One air hose feeds five fingers of a glove, and this part splits the flow inside a flat housing on the back of the hand. Take the origin at the middle of the part, on the level of all tubes. Four finger lines leave forward at x = ±10 and ±30; the valves' nipples end 12.5 mm ahead. The supply comes in from behind at x = −20, and the thumb's line leaves at x = 20. Both pass the housing's rear wall, whose outer face is 10 mm back, through 4.9 mm notches. All tubes have a 4 mm bore. Supports lie 3.7 mm below the origin and the housing's cover 4.7 above; inside it is 72 mm wide. Pressure reaches 120 kPa, and the hose may be snagged with 20 N. Yearly need: 20,000.

Six connections and a closed channel can't come out of a simple mould in one piece. I mould an open trough in ABS, 66 × 7 × 7 mm, and leave its top for a welded lid. The mould parts through the barbs' axes.

The hollow is about 4.3 × 5.7 mm. That is several times the 4.5 mm² of the single 2.4 mm inlet bore, so the channel doesn't throttle the flow to the far fingers.

The barbs have 4.6 mm stems and 4.9 mm beads for the 4 mm tube. The two rear ones stand on 7 mm stems, so they begin just outside the wall. The notch supports them there. A 20 N snag sideways at the tip gives 20 × 8.5 = 170 N mm, or 19 MPa in the stem, which ABS bears.

CAD program (CadQuery, mm):

```python
"""Distributor. One inlet and five outlets on a trough that a lid closes"""

import math
import cadquery as cq

DRAFT, SLIM_DRAFT = 1, 0.6
BARB = (4.6, 5, 8, 2.4)
VALVE_PITCH = 20
GALLERY_L = 66
GALLERY_W = 7
GALLERY_H = 7
GALLERY_WALL = 1.3
REAR_PORT_X = 20
REAR_STEM = 7
VALVE_X = [(k - 1.5) * VALVE_PITCH for k in range(4)]


def tan(angle):
    return math.tan(math.radians(angle))


def rib(x, y, root, tip, w, l, draft=SLIM_DRAFT):
    """A rib along Z, w by l at its tip and wider toward its root."""
    more = 2 * abs(tip - root) * tan(draft)
    return (
        cq.Workplane("XY", origin=(x, y, root))
        .rect(w + more, l + more)
        .workplane(offset=tip - root)
        .rect(w, l)
        .loft(ruled=True)
    )


def pin(mouth, along, d, length, draft=SLIM_DRAFT):
    """A cored hole or a drafted round, d across at its mouth and narrower further on."""
    return cq.Workplane(obj=cq.Solid.makeCone(d / 2, d / 2 - length * tan(draft), length, mouth, along))


def barb(start, along, size=BARB, root=1):
    """A hose barb that begins at start; its stem reaches back by root."""
    stem, bead, length, bore = size
    nipple = (
        cq.Workplane("XZ")
        .polyline([
            (0, -root),
            (stem / 2, -root),
            (stem / 2, 0),
            (stem / 2 - 0.05, length - 3.4),
            (bead / 2 - 0.05, length - 3),
            (bore / 2 + 0.8, length),
            (0, length),
        ])
        .close()
        .revolve(360, (0, 0), (0, 1))
    )
    return cq.Workplane(obj=nipple.val().moved(cq.Plane(start, normal=along).location))


def barb_bore(start, along, deeper, size=BARB):
    """The bore of that barb, from its tip to so far behind its start."""
    way = cq.Vector(along)
    return pin(cq.Vector(start) + way * size[2], way * -1, size[3], size[2] + deeper)


def gallery_ports():
    """Where each barb of the distributor begins, its way, and how far its stem reaches back."""
    front = [((x, GALLERY_W / 2, 0), (0, 1, 0), 0.5) for x in VALVE_X]
    rear = [
        ((x, -GALLERY_W / 2 - REAR_STEM, 0), (0, -1, 0), REAR_STEM + 0.5)
        for x in (-REAR_PORT_X, REAR_PORT_X)
    ]
    return front + rear


def gallery(depth=GALLERY_H - GALLERY_WALL):
    """The trough's hollow, from its rim at z = 0 down."""
    w, l = GALLERY_L - 2 * GALLERY_WALL, GALLERY_W - 2 * GALLERY_WALL
    less = 2 * depth * tan(DRAFT)
    return rib(0, 0, 0, -depth, w - less, l - less, DRAFT)


trough = rib(0, 0, 0, -GALLERY_H / 2, GALLERY_L, GALLERY_W - 0.1, DRAFT).union(
    rib(0, 0, 0, GALLERY_H / 2, GALLERY_L, GALLERY_W - 0.1, DRAFT)
)
for start, along, root in gallery_ports():
    trough = trough.union(barb(start, along, root=root))
trough = trough.cut(gallery().translate((0, 0, GALLERY_H / 2)))
for start, along, root in gallery_ports():
    trough = trough.cut(barb_bore(start, along, root + 1.2))

result = trough
```
